This housing joins a robot's lower arm to its forearm and holds four motors; 400 a year, used indoors at 5 to 40 °C. From the elbow axis, x back, y toward the arm, z up, it meets: the elbow reducer at y 76 (pilot 188 mm, twelve M8 on 205); the roll reducer at x −312, z 105 (pilot 140, twelve M6 on 158), with a 68 mm bearing at x −96; a two-motor plate at x 135 (M6 at y −200, −110, 10, z 56, 266; 6 mm pins at −50, 55 and −155, 267); the roll motor's slide at x −90, about y −204, z 183; a deck at z 278 (M8 at x −82, 125, y −225, 40); a side cover at y −272; a cable duct at y 90, port 68 mm at x −217, z 152; a user socket (M20 × 1.5, y −200) and an air coupling (M12, y −160), both at x −176, z 16; a 24 mm bush for the roll motor's leads at x −148, y −204; and two harness clamps under the roof (M6 at x −38, y 12 and x 10, y −110). Peak loads are 1,950 N m about the elbow and about 630 N m of tilt at the roll reducer.

So many seats on so many sides, round a hollow full of motors and leads, call for one cored casting. Its mass hangs on the arm, so it is aluminium A356, sand-cast, aged to T6 and milled from five sides.

- The elbow reducer's bore is also the way in for its motor, which lies on the axis inside.
- A rear window lets the two motors in on their plate. A side window gives a hand access to the plugs.
- The roll reducer sits on a round nose, tied to the case by a deep box section that takes the tilt.
- The bearing behind the roll reducer has an unbroken boss 92 mm across, which leaves 12 mm of metal round its 68 mm seat. That ring floats, because a press fit would loosen in warm aluminium.
- The roof is 10 mm thick, too thin for the deck's M8 threads, so four 26 mm bosses hang below it.

The model, in FreeCAD:

```python
"""Elbow housing."""

import math
import FreeCAD as App
import Part
from FreeCAD import Vector

METRIC = {6: 1, 8: 1.25, 12: 1.75, 20: 1.5}      # thread pitches; M20 is the sockets' fine thread


def polar(r, angle, about=(0, 0)):
    return about[0] + r * math.cos(math.radians(angle)), about[1] + r * math.sin(math.radians(angle))


def ring(d, count, first=0, about=(0, 0)):
    return [polar(d / 2, first + 360 * k / count, about) for k in range(count)]


def grid(us, vs):
    return [(u, v) for u in us for v in vs]


def spot(way, level, u=0, v=0):
    """The place at (u, v) on that level, its z toward "way"."""
    sign = 1 if way[0] == "+" else -1
    at, z_dir = {"X": ((level, u, v), (sign, 0, 0)), "Y": ((u, level, v), (0, sign, 0)), "Z": ((u, v, level), (0, 0, sign))}[way[1]]
    return App.Placement(Vector(*at), App.Rotation(Vector(0, 0, 1), Vector(*z_dir)))


def housing_seat(bearing):
    """H7: the outer ring floats or is bonded, since warm aluminium would let a press fit go."""
    return bearing[1] + 0.02


OFFSET = 105                # axis 3 to the forearm's line
STOCK, RIDGE = 3, 5.8       # machining allowance of the castings, and its most on a face that the parting crosses
DRAFT = 1.5
LEAD_IN = 0.8
CLAMP_STUD = (6, 8)
HARNESS_BUSH = (25, 68, 11)      # grips the harness where it leaves turntable and elbow housing: bore, port, length
SLIDE_WASHER = (6.4, 12, 1.6)


def swung(points, angle):
    """The same points, turned in their plane."""
    return [polar(math.hypot(*p), math.degrees(math.atan2(p[1], p[0])) + angle) for p in points]


CASE_SIDE, CASE_BACK, CASE_TOP, CASE_FRONT, CASE_SEAT, NOSE_FACE, DUCT_FACE, CASE_WALL = -272, 135, 278, -90, 76, -312, 90, 8
CASE_OUTLINE = [(CASE_BACK + RIDGE, CASE_TOP + RIDGE), (-98, CASE_TOP + RIDGE), (-98, 90), (-170, 70), (-198, -16), (-130, -62), (-60, -70), (100, 0), (116, 42), (CASE_BACK + RIDGE, 42)]
CASE_ROOF = 268
CASE_ROOM = [(117, CASE_ROOF), (-76, CASE_ROOF), (-76, 80), (-162, 58), (-162, -20), (-126, -50), (-56, -58), (92, 0), (106, 54), (117, 54)]
CASE_R, NOSE_R = 110, 88
SIDE_WINDOW = [(-104, -30), (-104, 50), (-58, 56), (-58, 104), (86, 106), (86, 10), (0, 0), (-70, -36)]
ROLL_MOTOR_AT = polar(218.4, 159, (0, OFFSET))
SLIDE_T = 10
SLIDE_PLACES = (-35, 20)
SLIDE_EARS = (-75, 78)
PULLEY_WAY = 60
CASE_CLAMPS = [(-38, 12, 185), (10, -110, 118)]      # they keep the harness off the roll belt and the bend tube
ELBOW_DUCT_RISE, ELBOW_DUCT_L = 145, 265
ELBOW_PORT = polar(ELBOW_DUCT_L, ELBOW_DUCT_RISE)
SLEEVE_BEARING = (45, 68, 12)
SLEEVE_BOSS = (92, -100, -76)      # an unbroken ring round that bearing's seat: diameter, from x, to x
USER_SOCKET, AIR_OUTLET, WEDGE_FACE, ROLL_LEAD_HOLE = (-200, 16), (-160, 16), -176, (-148, -204)
SIDE_PADS, SIDE_PAD_H = [(-66, 228), (84, 234)], 15

# Screws: way, level, points, thread, length, grip
ELBOW_CASE_BOLTS = ("+Y", CASE_SEAT, ring(205, 12, 15), 8, 40, 24)
SIDE_BOLTS = ("-Y", CASE_SIDE, [(-68, 115), (98, 118), (98, 44), (-116, 61), (-112, -40), (24, -88)], 6, 16, 4)
MOTOR_PLATE_BOLTS = ("+X", CASE_BACK, grid((-200, -110, 10), (56,)) + grid((-200, -110, 10), (266,)), 6, 20, 8)
SLIDE_BOLTS = ("-X", CASE_FRONT, [(ROLL_MOTOR_AT[0] + u, ROLL_MOTOR_AT[1] + v) for u in SLIDE_PLACES for v in SLIDE_EARS], 6, 25, SLIDE_T + SLIDE_WASHER[2])
MOTOR_PLATE_DOWELS = ("+X", CASE_BACK, [(-50, 55), (-155, 267)], 6, 9)      # a round pin near the bearing, and a diamond pin
ROLL_CASE_BOLTS = ("-X", NOSE_FACE, ring(158, 12, 15, (0, OFFSET)), 6, 35, 24)
ELBOW_DUCT_BOLTS = ("+Y", DUCT_FACE, swung(grid((ELBOW_DUCT_L - 20, ELBOW_DUCT_L + 20), (-54, 54)), ELBOW_DUCT_RISE), 6, 20, 10)
DECK_BOLTS = ("+Z", CASE_TOP, grid((-82, 125), (-225, 40)), 8, 20, 6)

# Turn a profile drawn in XY onto the plane across each axis: (y, z), (x, z) and (x, y)
PLANES = {"X": App.Rotation(Vector(1, 1, 1), 120), "Y": App.Rotation(Vector(1, 0, 0), 90), "Z": App.Rotation()}


def box(u0, v0, u1, v1):
    return [(u0, v0), (u1, v0), (u1, v1), (u0, v1)]


def outline(points, radius=0, r=0):
    """A face of a polygon and a circle about the origin in one, its corners rounded to r."""
    height = 10
    corners = [Vector(u, v, 0) for u, v in points]
    block = Part.Face(Part.makePolygon(corners + corners[:1])).extrude(Vector(0, 0, -height))
    if radius:
        # the seam of the cylinder lies inside the polygon
        disc = Part.makeCylinder(radius, height, Vector(0, 0, -height)).rotated(Vector(0, 0, 0), Vector(0, 0, 1), 90)
        block = block.fuse(disc).removeSplitter()
    if r:
        block = block.makeFillet(r, [e for e in block.Edges if abs(e.CenterOfMass.z + height / 2) < 1e-4])
    return max(block.Faces, key=lambda f: f.CenterOfMass.z)


def slab(axis, face, start, end, draft=0, edge=0):
    """The face drawn along an axis from start to end, with draft, its far edge rounded."""
    if axis == "Y":
        start, end = -start, -end      # the XZ plane looks toward -Y
    rise = end - start
    if draft:
        far = face.makeOffset2D(-abs(rise) * math.tan(math.radians(draft)), 2).Wires[0]
        piece = Part.makeLoft([face.OuterWire, far.translated(Vector(0, 0, rise))], True, True)
    else:
        piece = face.extrude(Vector(0, 0, rise))
    if edge:
        piece = piece.makeFillet(edge, [e for e in piece.Edges if abs(e.CenterOfMass.z - rise) < 1e-4])
    place = App.Placement(Vector(0, 0, 0), PLANES[axis]) * App.Placement(Vector(0, 0, start), App.Rotation())
    return piece.transformed(place.toMatrix())


def turned(axis, profile, at=(0, 0)):
    """A profile of (radius, level) points turned about an axis through "at"."""
    points = [Vector(r, 0, z) for r, z in profile]
    piece = Part.Face(Part.makePolygon(points + points[:1])).revolve(Vector(0, 0, 0), Vector(0, 0, 1), 360)
    return piece.transformed(spot("+" + axis, 0, *at).toMatrix())


def rod(axis, d, start, end, at=(0, 0)):
    return Part.makeCylinder(d / 2, end - start).transformed(spot("+" + axis, start, *at).toMatrix())


def flat(way, level, area, stock=4, cutter=50):
    """A milled face: what stands above it within the box is taken off, to the cutter's radius in the corners."""
    top = level + (stock + 1) * (1 if way[0] == "+" else -1)
    narrow = min(area[2] - area[0], area[3] - area[1])
    return [slab(way[1], outline(box(*area), r=min(cutter, narrow - 0.1) / 2), level, top)]


def bore(way, level, d, depth, at=(0, 0), fit=False):
    """A round seat or recess; a fit has a lead-in."""
    r = d / 2
    mouth = [(r, -LEAD_IN), (r + LEAD_IN, 0), (0, 0)] if fit else [(r, 0), (0, 0)]
    return [turned("Z", [(0, -depth), (r, -depth)] + mouth).transformed(spot(way, level, *at).toMatrix())]


def holes(way, level, points, d, depth, kind="drill"):
    """Drilled holes; kind is "drill", "tap" (d is the thread), "ream" or "dimple" (it ends in the drill's point)."""
    r = d / 2
    if kind == "tap":
        core, drilled = r - METRIC[d] / 2, depth + 2 * METRIC[d]
        profile = [(0, -drilled), (core, -drilled), (core, -depth), (r, -depth)]
    elif kind == "ream":
        profile = [(0, -depth - 1), (r, -depth - 1)]
    elif kind == "dimple":
        profile = [(0, -depth - 0.3 * d), (r, -depth)]
    else:
        profile = [(0, -depth), (r, -depth)]
    shape = turned("Z", profile + [(r, 0), (0, 0)])
    return [shape.transformed(spot(way, level, *p).toMatrix()) for p in points]


def tapped(way, level, points, m, length, grip):
    """Threads for ISO 4762 screws through a thickness "grip" into the face at "level"."""
    return holes(way, level, points, m, math.ceil(length - grip + 2 * METRIC[m]), "tap")


def zero_mark(way, level, u, v, d=3):
    """One of two dimples that meet across a joint at its zero. They show the motor's turn, and its encoder gives the rest"""
    return holes(way, level, [(u, v)], d, d - 1, "dimple")


def elbow_housing_skin():
    nose = outline(box(-292, 16, -60, 222), r=26)
    duct = outline(box(-42, -68, 42, 68), r=16).rotated(Vector(0, 0, 0), Vector(0, 0, 1), ELBOW_DUCT_RISE).translated(Vector(*ELBOW_PORT, 0))
    piece = slab("Y", outline(CASE_OUTLINE, CASE_R, 13), 0, CASE_SIDE - STOCK, 1.1)
    parts = [slab("Y", outline(box(x - 17, z - 11, x + 17, z + 11), r=4), CASE_SIDE, CASE_SIDE - SIDE_PAD_H, 8) for x, z in SIDE_PADS]
    parts += [
        slab("Y", outline(box(-98, 42, CASE_BACK + RIDGE, CASE_TOP + RIDGE), CASE_R + 6, 13), 0, CASE_SEAT + STOCK, 1.1),
        slab("Y", nose, 0, -76, DRAFT, 20),
        slab("Y", nose, 0, CASE_SEAT - 2, DRAFT, 12),
        turned("X", [(0, NOSE_FACE - RIDGE), (NOSE_R - 2, NOSE_FACE - 3), (NOSE_R, -284), (NOSE_R - 16, -262), (0, -262)], (0, OFFSET)),
        slab("Y", duct, 0, DUCT_FACE + STOCK, DRAFT)]
    for part in parts:
        piece = piece.fuse(part).removeSplitter()
    return piece


def hollowed(piece):
    """The skin with its rooms taken out, and the bosses left standing in them."""
    nose = outline(box(-280, 27, -92, 211), r=24)
    for room in [
            slab("Y", outline(CASE_ROOM, CASE_R - CASE_WALL - 5), -7, CASE_SIDE + 9),
            slab("Y", outline(box(-76, 54, 117, CASE_ROOF), CASE_R - CASE_WALL - 5), -10, CASE_SEAT - 23),
            slab("Y", outline(box(-50, 124, 117, 264), r=10), 0, CASE_SEAT - 10),
            slab("Y", outline(SIDE_WINDOW, 78), CASE_SIDE + 14, CASE_SIDE - STOCK),
            rod("Y", 180, CASE_SEAT - 24, CASE_SEAT + STOCK),
            slab("X", outline(box(-246, 68, 50, 257), r=12), 110, CASE_BACK + 8),
            slab("Y", nose, 0, 62, DRAFT, 10),
            slab("Y", nose, 0, -62, DRAFT, 10)]:
        piece = piece.cut(room)
    piece = piece.fuse(rod("X", *SLEEVE_BOSS, (0, OFFSET)))
    for room in [
            turned("X", [(0, NOSE_FACE - 6), (66, NOSE_FACE - 6), (66, -270), (52, -130), (52, SLEEVE_BOSS[1]), (30, SLEEVE_BOSS[1]), (30, -70), (0, -70)], (0, OFFSET)),
            slab("X", outline(box(-30, 164, 48, 206), r=16), -140, -70),      # cable way into the case
            rod("Y", 56, 40, DUCT_FACE + STOCK, ELBOW_PORT)]:
        piece = piece.cut(room)
    # the deck screws' bosses end inside the roof, below its rounded edges
    return piece.fuse([rod("Z", 26, CASE_TOP - 24, CASE_ROOF + 2, p) for p in DECK_BOLTS[2]])


ELBOW_CUTS = [
    # reducer face and pilot
    flat("+Y", CASE_SEAT, (-130, -150, 180, 320), STOCK),
    bore("+Y", CASE_SEAT, 188, 24, fit=True),
    # duct face and harness port
    flat("+Y", DUCT_FACE, (ELBOW_PORT[0] - 105, ELBOW_PORT[1] - 105, ELBOW_PORT[0] + 105, ELBOW_PORT[1] + 105), STOCK),
    bore("+Y", DUCT_FACE, HARNESS_BUSH[1], HARNESS_BUSH[2], ELBOW_PORT),
    # side face
    flat("-Y", CASE_SIDE, (-146, -130, 136, 132), STOCK, 32),
    # rear face
    flat("+X", CASE_BACK, (-330, -20, 135, 345), 8, 100),
    # nose face and roll reducer pilot
    flat("-X", NOSE_FACE, (-120, OFFSET - 120, 120, OFFSET + 120), 6),
    bore("-X", NOSE_FACE, 140, 28, (0, OFFSET), True),
    # sleeve bearing seat
    bore("-X", SLEEVE_BOSS[1], housing_seat(SLEEVE_BEARING), 26, (0, OFFSET), True),
    # roll motor face, and way for the roll motor's pulley
    flat("-X", CASE_FRONT, (-335, 96, -118, 345), 8, 100),
    bore("-X", CASE_FRONT, PULLEY_WAY, 15, ROLL_MOTOR_AT),
    # top face
    flat("+Z", CASE_TOP, (-150, -330, 200, 135), 8, 100),
    # socket seat, air outlet seat, and hole for the roll motor's leads
    holes("-X", WEDGE_FACE - 20, [USER_SOCKET], 36, 20),
    holes("-X", WEDGE_FACE - 20, [AIR_OUTLET], 26, 20),
    holes("+Z", 84, [ROLL_LEAD_HOLE], 24, 28),
    # screws and dowels
    tapped(*ELBOW_CASE_BOLTS),
    tapped(*ELBOW_DUCT_BOLTS),
    tapped(*SIDE_BOLTS),
    tapped(*MOTOR_PLATE_BOLTS),
    holes(*MOTOR_PLATE_DOWELS, "ream"),
    tapped(*ROLL_CASE_BOLTS),
    tapped(*SLIDE_BOLTS),
    tapped(*DECK_BOLTS),
    # socket thread, air outlet and harness clamp threads
    holes("-X", WEDGE_FACE, [USER_SOCKET], 20, 19, "tap"),
    holes("-X", WEDGE_FACE, [AIR_OUTLET], 12, 19, "tap"),
    holes("+Z", CASE_TOP, [p[:2] for p in CASE_CLAMPS], CLAMP_STUD[0], CASE_TOP - CASE_ROOF + 2, "tap")]
ELBOW_MARKS = [zero_mark("+X", CASE_R + 5, CASE_SEAT - 8, 0), zero_mark("+Z", OFFSET + NOSE_R - 0.5, NOSE_FACE + 10, 0)]

piece = hollowed(elbow_housing_skin())
for cut in ELBOW_CUTS + ELBOW_MARKS:
    piece = piece.cut(cut)

result = piece.removeSplitter()
Part.show(result)
```
